In a twelve-channel pipetting head a common bar moves all pistons together. Each piston displaces the air for one tip.

Heights are from the bar's underside, with the bar at the top of its working stroke.
- The bar has a pocket 3.3 mm wide and 2.15 mm deep per piston. Under it lies a 1.5 mm comb with slots 2.3 mm wide, pushed in from the side.
- At least 100 µl must be displaced in 17 mm of stroke. The bar then goes 7 mm further, and can rise 1 mm above the top.
- Seal: an O-ring 3 x 1 mm in a 4.6 mm seat, from -43.5 to -42.5. Seat and cylinder can rise 2 mm while a tip is pushed on, with the bar at the top. The ring must never be left, and the piston is pushed in through it.
- The cylinder ends at -72.5.
- A 10 µl dose should be right within 3 %. The controller can take up backlash when the bar reverses.
- 2400 pieces a year; damp air, some buffer.

The dose is stroke times area, so the diameter matters most. At 3 mm, 17 mm of stroke gives 120 µl, and an error of 0.01 mm changes every dose by 0.7 %. I therefore turn the ends from 303 stainless and grind the diameter, which also gives the O-ring a smooth surface. Passivating finishes it.

The piston is 49 mm long. At the top it ends at -47, and with the bar 1 mm higher it still reaches 2.5 mm past the ring. At the bottom it stops 1.5 mm short of the cylinder's end.

A head 2 mm high sits in the pocket with 0.15 mm of end play, so that the comb never clamps it. Uncorrected, this play would take 1.06 µl from the first dose after each reversal, 11 % of 10 µl, so the controller must take it up before dosing: after drawing, with the tips still in the liquid, the bar goes back down 0.3 mm. That brings every head against its pocket's floor and costs 2.1 µl at most. Adding 0.15 mm to the stroke wouldn't do, as one bar moves all twelve, and a play that differs by 0.05 mm already makes 3.5 % of 10 µl. The neck below is 2 mm across and 1.9 mm long, so the comb slips in and holds the piston with side play. It can then follow its own seal. The lower end tapers to 2.4 mm over 0.8 mm, to enter the ring without cutting it.

CAD program (build123d, mm):

```python
"""Piston, upright. Its lower end is at z = 0, which is 47 mm below the bar's underside."""

from build123d import *

SHEET = 1.5
PISTON_D, PISTON_L, PISTON_HEAD, NECK_D, NECK_L = 3, 49, 2, 2, SHEET + 0.4  # 17 mm of stroke give 120 microlitres


def turned(profile, mode=Mode.ADD):
    """An outline of (diameter, z) or (diameter, z, radius), revolved about z."""
    with BuildSketch(Plane.XZ) as sketch:
        Polygon(*[(p[0] / 2, p[1]) for p in profile], align=None)
        for p in profile:
            if len(p) > 2:
                fillet(sketch.vertices().sort_by_distance((p[0] / 2, p[1], 0))[0], p[2])
    revolve(sketch.sketch, Axis.Z, mode=mode)


head = PISTON_L - PISTON_HEAD
with BuildPart() as piston:
    turned([(0, 0), (PISTON_D - 0.6, 0), (PISTON_D, 0.8), (PISTON_D, head - NECK_L), (NECK_D, head - NECK_L), (NECK_D, head), (PISTON_D, head),
            (PISTON_D, PISTON_L), (0, PISTON_L)])

result = piston.part
```
